- Receiving aerial for a 2.4 GHz radio in a model aeroplane, soldered to the receiver board.
- Datum: a 0.7 mm plated hole at the board's underside; the board is 0.8 mm thick and 40 × 22 mm, with the hole 2.5 mm from the middle of a short edge.
- Plugs stand on both sides of the hole, from 3.7 mm away along that edge, and reach 6 mm above the underside.
- Free height under a foam cover that radio passes through: 30 mm over the board's middle, but only 15 mm at the hole.
- It must hold its shape through landings of 30 g without support.
- 20,000 a year, at almost no cost.

A quarter wave at 2.44 GHz is 300,000 / 2,440 / 4 = 31 mm, and that is the length of wire above the board. Standing straight up it would need twice the 15 mm of free height at the hole, so I lean it.

It first rises to 4.8 mm, then slants between the plugs and across the board to a tip 22 mm up. The slant takes it away from the board's copper, which would detune it.

Bare copper wire, 0.5 mm thick, solders directly into the 0.7 mm hole, with 0.7 mm left below for the joint. It weighs about 0.06 g, so even a 30 g landing loads it with less than 0.02 N and it keeps its shape. One bend on a wire bender is all the work, with no connector or cable to buy.

The model, in CadQuery:

```python
"""Aerial. Origin: middle of the board's underside, z up; the brief's hole lies at x = 17.5."""

import math
import cadquery as cq

WIRE_R = 1.2
AERIAL_PAD, AERIAL_D = (17.5, 0), 0.5  # through a hole of 0.7
AERIAL = [(*AERIAL_PAD, -0.7), (*AERIAL_PAD, 4.8), (-0.5, -11, 22)]  # a quarter wave, clear of the board

corners = [cq.Vector(*corner) for corner in AERIAL]
d = AERIAL_D

# the wire lies in one upright plane: x along its lean, y up
lean = corners[2] - corners[1]
run = math.hypot(lean.x, lean.y)
angle = math.atan2(run, lean.z)
back = WIRE_R * math.tan(angle / 2)
upright = cq.Plane(
    origin=(*AERIAL_PAD, 0),
    xDir=(lean.x, lean.y, 0),
    normal=(lean.y, -lean.x, 0),
)

path = (
    cq.Workplane(upright)
    .moveTo(0, corners[0].z)
    .lineTo(0, corners[1].z - back)
    .tangentArcPoint(
        (back * math.sin(angle), corners[1].z + back * math.cos(angle)), relative=False
    )
    .lineTo(run, corners[2].z)
    .wire()
)

rod = cq.Workplane("XY", origin=AERIAL[0]).circle(d / 2).sweep(path)

result = rod
```
